A light vehicle rolls too much in bends. Link the left and right swing arms of each axle so that they resist moving apart with at least 700 N m/rad.

Both arms turn about one cross axis, 6.5 degrees up and 3.8 down. Each has a level seat 64 mm above that axis and 64 mm long, starting 222 mm from the vehicle's centre line. Two M8 threads lie in it, 233 mm from the centre line and 22 mm before and behind the axis. The deck's underside is 18 mm above the seats. Between 208 and 220 mm from the centre line the link passes gaps in two walls. They reach 24 mm before and behind the axis, and their bottoms are 4 mm below the seats. Expect spray and grit. Two per vehicle, 40 a year.

A coiled or forged bar needs tools and hardening, which 40 a year won't pay for. Wear steel comes hardened, so I cut the whole bar from 12 mm plate by laser and countersink it. Paint keeps rust off.

The middle is 12 x 12 mm and 444 mm long between its end pads. Twist gives 525 N m/rad. The bar also lies 70 mm above the arms' axis, so it bends when they part, which adds 245. Together that is 770.

With one arm up and the other down they differ by 10.3 degrees. The bar then sees 483 MPa in bending and 263 in shear, about 660 combined. Mild steel would yield; this plate holds some 1,200. Fillets of 10 mm ease the step to the pads.

The pads are 64 x 22 mm. Sunk M8 heads keep the top flat, 6 mm under the deck at rest.

CAD program (CadQuery, mm):

```python
"""Anti-roll bar. Screwed to both arms of an axle, it twists and bends by their difference: 770 N m/rad, and 660 MPa from stop to stop. z = 0 on the arms' seats, 64 above their axis."""

import cadquery as cq

ARM_IN = 222
ROLL_BAR, ROLL_PAD_L, ROLL_PAD_W, ROLL_FILLET, ROLL_SCREWS = 12, 64, 22, 10, (-22, 22)
ROLL_V = ARM_IN + ROLL_PAD_W / 2
CLEAR = {3: 3.4, 4: 4.5, 5: 5.5, 6: 6.6, 8: 9, 10: 11, 12: 13.5}
SUNK_HEAD = 2.24  # ISO 10642, times the thread
BASE = (True, True, False)

ROLL_BAR_HOLES = [(a, side * ROLL_V) for side in (-1, 1) for a in ROLL_SCREWS]

bar = (
    cq.Workplane("XY")
    .pushPoints([(0, -ROLL_V), (0, ROLL_V)])
    .box(ROLL_PAD_L, ROLL_PAD_W, ROLL_BAR, centered=BASE)
    .edges("|Z")
    .fillet(3)
    .union(cq.Workplane("XY").box(ROLL_BAR, 2 * ROLL_V, ROLL_BAR, centered=BASE))
    .edges("|Z")
    .filter(lambda e: abs(e.Center().x) < ROLL_BAR)
    .fillet(ROLL_FILLET)
    .faces(">Z")
    .workplane(origin=(0, 0, ROLL_BAR))
    .pushPoints(ROLL_BAR_HOLES)
    .cskHole(CLEAR[8], SUNK_HEAD * 8, 90)
)

result = bar
```
